A toy car sets out standing dominoes by pushing them sideways, one per turn of a crank. This piece is the pusher. "Out" is measured from the crank's axis, which lies 15.8 mm above the table.

- Crank pin: nylon, 4.5 across, on a radius of 8.5.
- Domino: 16.4 wide, 35 high, inner edge 23.4 out. Push that edge past 35.0.
- Then withdraw inside 22.6 for at least 110° of each turn, while the next domino moves up.
- Depth: 7.2, between the next domino and a fixed wall. The pin enters 5 from the domino's side.
- Height: floor at 3.0, a bar's underside at 29.9, its top beside and beyond the slot at 34.0. The bar's slot, 3.2 wide on the domino's side, runs from 15.2 out to 22 inward and may guide the piece. Its motion should be visible above.
- Force 1 N, for 10.5 mN m at the crank before friction.
- 60,000 a year.

The pusher's end travels from 20.8 to 36.1 out, a stroke of 15.3 mm. The crank's pin works in a window. Its upright side draws the slider back; a ramp at 65° pushes it out. Between the two the pin runs free, and the pusher stays inside the limit for about 127° of the turn. Two upright sides would give only 92°. The ramp costs 8.5 / sin 65° = 9.4 mN m for 1 N.

It is moulded in acetal, which slides well on the floor and against the nylon pin. A plate of 2.8 mm with a 1.4 mm flange gives a stiff frame, 6.7 deep. Its foot runs 0.05 above the floor, and a top edge 38 mm long runs 0.4 under the bar, which limits tipping. A fin, also 2.8 thick, rises through the slot and shows the motion.

The pusher reaches only 15 mm above the table, low enough not to tip the domino. A bevel on its leading corner keeps it from catching the next one.

CAD program (CadQuery, mm):

```python
"""Slider, drawn at the outer end of its stroke.

The crank's axis is at x = 42.5, and "out" is toward -x. y runs from the next domino to the fixed wall, z up from the table.
"""

from math import cos, radians, sin, tan
import cadquery as cq

DRAFT = 0.6
FLOOR = 3
PLAY = 0.2
CLUTCH_Z = 15.8
CAM_X = 42.5
THROW = 8.5
PIN_D = 4.5
STROKE = 15.3  # at home the pusher stands 1.8 inside the limit of 22.6, so that no domino hooks on it
RAMP = 65  # steep, to push easily; the pusher still stays inside that limit for 127 degrees of the turn
SLIDER_Y, SLIDER_PLATE, SLIDER_FLANGE = (150.2, 156.9), 2.8, 1.4
SLIDER_Z, PUSHER_TOP = (FLOOR + 0.05, 29.5), 15
PUSHER_X, FRAME_X, SHELF_X = 6.4, (15, 43.4), 53
NECK_X, FIN_X, FIN_Z = (33, 47.7), (27.7, 34.8, 38.5, 54), (34.2, 36.1, 39.7, 45.2)
LEAD_IN = (1.2, 0.6)


def across(points, y, r=0, corners=None):
    """A polygon of (x, z) that faces -y."""
    sketch = cq.Sketch().polygon([*points, points[0]])
    if r:
        sketch = sketch.vertices(corners).fillet(r).reset()
    return cq.Workplane("XZ", origin=(0, y, 0)).placeSketch(sketch)


def slider_window():
    """The pin pushes the slider out on the ramp and draws it back by the upright side; then it rests while the stack closes up."""
    reach, ramp = THROW + PIN_D / 2 + 0.1, radians(RAMP)
    upright = CAM_X + reach - STROKE
    touch = (CAM_X - reach * sin(ramp), CLUTCH_Z - reach * cos(ramp))
    low, high, pocket = CLUTCH_Z - reach - PLAY, CLUTCH_Z + reach + PLAY, upright - PIN_D - 2.5 * PLAY
    head, foot = (touch[0] - (high - touch[1]) / tan(ramp), high), (pocket, touch[1] - (pocket - touch[0]) * tan(ramp))
    return across([(upright, low), (upright, high), head, foot, (pocket, low)], SLIDER_Y[1], 1.5, "<Y or >Y")


def make_slider():
    (y0, y1), (z0, z1), (f0, f1), t = SLIDER_Y, SLIDER_Z, FRAME_X, SLIDER_FLANGE
    frame = [(PUSHER_X, z0), (f1, z0), (f1, z1 - t), (SHELF_X, z1 - t), (SHELF_X, z1), (f0, z1), (f0, PUSHER_TOP), (PUSHER_X, PUSHER_TOP)]
    inside = [(PUSHER_X + t, z0 + t), (f1 - t, z0 + t), (f1 - t, z1 - t), (f0 + t, z1 - t), (f0 + t, PUSHER_TOP - t), (PUSHER_X + t, PUSHER_TOP - t)]
    fin = [(NECK_X[0], z1 - 1), (NECK_X[1], z1 - 1), (NECK_X[1], FIN_Z[0]), (FIN_X[3], FIN_Z[0]), (FIN_X[3], FIN_Z[2]), (FIN_X[2], FIN_Z[2]), (FIN_X[2], FIN_Z[3]), (FIN_X[1], FIN_Z[3]),
           (FIN_X[0], FIN_Z[1]), (FIN_X[0], FIN_Z[0]), (NECK_X[0], FIN_Z[0])]
    web = [(f1 - 0.5, z1 - 7.5), (f1 + 2.4, z1 - 7.5), (f1 + 2.4, z1 - 1), (f1 - 0.5, z1 - 1)]
    # A lead-in keeps the pusher off the next domino
    lead_in = (
        cq.Workplane("XY")
        .polyline([(PUSHER_X, y0), (PUSHER_X + LEAD_IN[0], y0), (PUSHER_X, y0 + LEAD_IN[1])])
        .close()
        .extrude(PUSHER_TOP + 1)
    )
    return (
        across(frame, y0).extrude(y0 - y1, taper=DRAFT)
        .cut(across(inside, y1, 0.5).extrude(y1 - y0 - SLIDER_PLATE, taper=DRAFT))
        .union(across(fin, y0 + SLIDER_PLATE, 0.4).extrude(SLIDER_PLATE))
        .union(across(web, y0 + SLIDER_PLATE).extrude(SLIDER_PLATE))
        .cut(slider_window().extrude(y1 - y0))
        .cut(lead_in)
    )


result = make_slider()
```
